This plate carries 24 of a harmonica's reeds and closes the lower face of its acrylic comb, 139 × 29 mm. Datum: mid-length, rear edge; x toward hole 1.

- Holes lie 9.5 mm apart from x = 52.25.
- Reeds are 2 mm wide and need 0.015 to 0.04 mm a side. Ø1 rivets sit 1.8 mm beyond each root; valves lie flat over their heads.
- Blow reeds: inner face, 2 mm toward +x of the hole, root at y = 24.5, pointing rearward. Lengths: 18, 18, 16.5, 15, 15, 15, 13.5, 12, 12, 12, 10.5, 10.5.
- Draw reeds: outer face, 2 mm toward −x, tip at y = 26.2, pointing forward. Lengths: 18, 18, 16.5, 16.5, 15, 15, 13.5, 13.5, 12, 12, 10.5, 10.5.
- Ø3.45 dowels at (±64.75, 14); the comb may outgrow the plate by 0.21 mm.
- A flat backing plate seals without a gasket against the front edges of plate and comb, at y = 29.
- M2 screws end here, pulling 250 N each, at (47.5, 2.5), (28.5, 4), (19, 4), (0, 5.5), (−19, 7), (−28.5, 8.5), (−47.5, 10).
- Wet breath; 5,000 a year.

Nickel silver resists breath, punches cleanly and takes a thread. I use 1 mm sheet, pierced and blanked, then ground on both faces and along the front edge, because it seals without a gasket on the comb and, at the front, on the backing plate.

The slots are 2.05 mm wide and 0.1 mm longer than their tongues. Punching holds that width only to ±0.04 mm, which is too coarse for the reeds' clearance, so each lot is gauged and its reeds are ground to suit.

The rivet holes are countersunk on the face away from the reed, so the valves lie flat over the heads. One dowel hole is round at 3.5 mm. The other is a slot 4.1 mm long, with 0.32 mm of room each way for the comb's growth.

The screw holes are tapped M2 straight into the sheet, so no nuts stand off the plate. The 2.5 turns should bear about 1 kN against 250 N, but they will strip if overtightened.

CAD program (FreeCAD, mm):

```python
"""Lower plate. Flat, and tapped M2 for the plate screws; its 2.5 turns bear about 1 kN, and a screw pulls 250 N."""

import FreeCAD as App
import Part
from FreeCAD import Vector

LENGTH, DEPTH = 139, 29
PLATE_T, PLATE_R = 1, 0.5
HOLES, PITCH = 12, 9.5
HOLE_X = [((HOLES - 1) / 2 - i) * PITCH for i in range(HOLES)]  # hole 1 first
CHAMBER_L = [25 - 0.75 * i for i in range(HOLES)]
PLATE_SCREWS = [(HOLE_X[i] - PITCH / 2, DEPTH - CHAMBER_L[i - i % 2] - 1.5) for i in (0, 2, 3, 5, 7, 8, 10)]  # behind the chambers, as usual
PLATE_SCREW_D = 2
DOWEL_HOLE, DOWEL_SLOT = 3.5, 4.1  # the two sleeve nuts dowel both plates to the comb; one runs in a slot, as the acrylic grows more
NOTES = [f"{name}{octave}" for octave in range(3, 7) for name in "C Db D Eb E F Gb G Ab A Bb B".split()][5:44]
BLOW = [12 * octave + n for octave in range(3) for n in (0, 4, 7, 12)]  # semitones above F3
DRAW = [12 * octave + n for octave in range(3) for n in (2, 5, 9, 11)]
UPPER, LOWER = 1, -1
TUNING = {(UPPER, True): BLOW, (UPPER, False): DRAW,
          (LOWER, True): [n + 1 for n in BLOW], (LOWER, False): [n + 1 for n in DRAW[:-1]] + [NOTES.index("G6")]}
REED_W = 2
REED_R = 0.25
TONGUE_L = {"A": 18, "B": 16.5, "C": 15, "D": 13.5, "E": 12, "F": 10.5}  # six blanks serve all notes
TOP_NOTE = {"A": "B3", "B": "F4", "C": "B4", "D": "F5", "E": "B5", "F": "G6"}
REED_PLAY, TIP_PLAY = 0.025, 0.1  # in the slot
SLOT_W = REED_W + 2 * REED_PLAY
REED_OFFSET = 2  # from the chamber's middle
BLOW_ROOT, DRAW_TIP = 4.5, 2.8  # from the front
RIVET_D = 1
RIVET_HEAD = 1.6
RIVET_BACK = 1.8
BOLT_X = 64.75
BOLT_Y = 14
BOLTS = [(-BOLT_X, BOLT_Y), (BOLT_X, BOLT_Y)]


def blank_size(note):
    return next(size for size, top in TOP_NOTE.items() if NOTES.index(note) <= NOTES.index(top))


def tongue_length(note):
    return TONGUE_L[blank_size(note)]


def seat(note, hole, side, blow):
    """Note, side, blow, the X and Y of the reed's root, and which way along Y the tongue points."""
    if blow:
        return note, side, blow, HOLE_X[hole] + REED_OFFSET, DEPTH - BLOW_ROOT, -1
    return note, side, blow, HOLE_X[hole] - REED_OFFSET, DEPTH - DRAW_TIP - tongue_length(note), 1


SEATS = [seat(NOTES[n], hole, *row) for row, notes in TUNING.items() for hole, n in enumerate(notes)]


def slots(side):
    """Middle and length of each slot of a plate."""
    lengths = [(x, y, along, tongue_length(note) + TIP_PLAY) for note, s, blow, x, y, along in SEATS if s == side]
    return [((x, y + along * length / 2), length) for x, y, along, length in lengths]


def rivet_holes(side):
    """X, Y and the face that is countersunk."""
    return [(x, y - along * RIVET_BACK, side if blow else -side) for note, s, blow, x, y, along in SEATS if s == side]


def rounded_box(x, y, width, depth, radius):
    """Box as thick as the plate, with its middle at X, Y and its upright edges rounded."""
    box = Part.makeBox(width, depth, PLATE_T, Vector(x - width / 2, y - depth / 2, -PLATE_T / 2))
    upright = [e for e in box.Edges if abs(e.tangentAt(e.FirstParameter).z) > 0.9]
    return box.makeFillet(radius, upright)


def drill(x, y, diameter):
    return Part.makeCylinder(diameter / 2, PLATE_T, Vector(x, y, -PLATE_T / 2))


def dowel_slot(x, y):
    r = DOWEL_HOLE / 2
    c = (DOWEL_SLOT - DOWEL_HOLE) / 2
    z = -PLATE_T / 2
    a, b = Vector(x - c, y - r, z), Vector(x + c, y - r, z)
    d, e = Vector(x + c, y + r, z), Vector(x - c, y + r, z)
    outline = Part.Wire([
        Part.LineSegment(a, b).toShape(),
        Part.Arc(b, Vector(x + c + r, y, z), d).toShape(),
        Part.LineSegment(d, e).toShape(),
        Part.Arc(e, Vector(x - c - r, y, z), a).toShape(),
    ])
    return Part.Face(outline).extrude(Vector(0, 0, PLATE_T))


side = LOWER
screw_hole = PLATE_SCREW_D

plate = rounded_box(0, DEPTH / 2, LENGTH, DEPTH, PLATE_R)

for (x, y), length in slots(side):
    plate = plate.cut(rounded_box(x, y, SLOT_W, length, REED_R))

plate = plate.cut(dowel_slot(*BOLTS[0]))
for x, y in PLATE_SCREWS:
    plate = plate.cut(drill(x, y, screw_hole))
plate = plate.cut(drill(*BOLTS[1], DOWEL_HOLE))

for x, y, way in rivet_holes(side):
    plate = plate.cut(drill(x, y, RIVET_D))
    # 90 degree countersink
    head = Part.makeCone(RIVET_HEAD / 2, 0, RIVET_HEAD / 2, Vector(x, y, way * PLATE_T / 2), Vector(0, 0, -way))
    plate = plate.cut(head)

result = plate
Part.show(result)
```
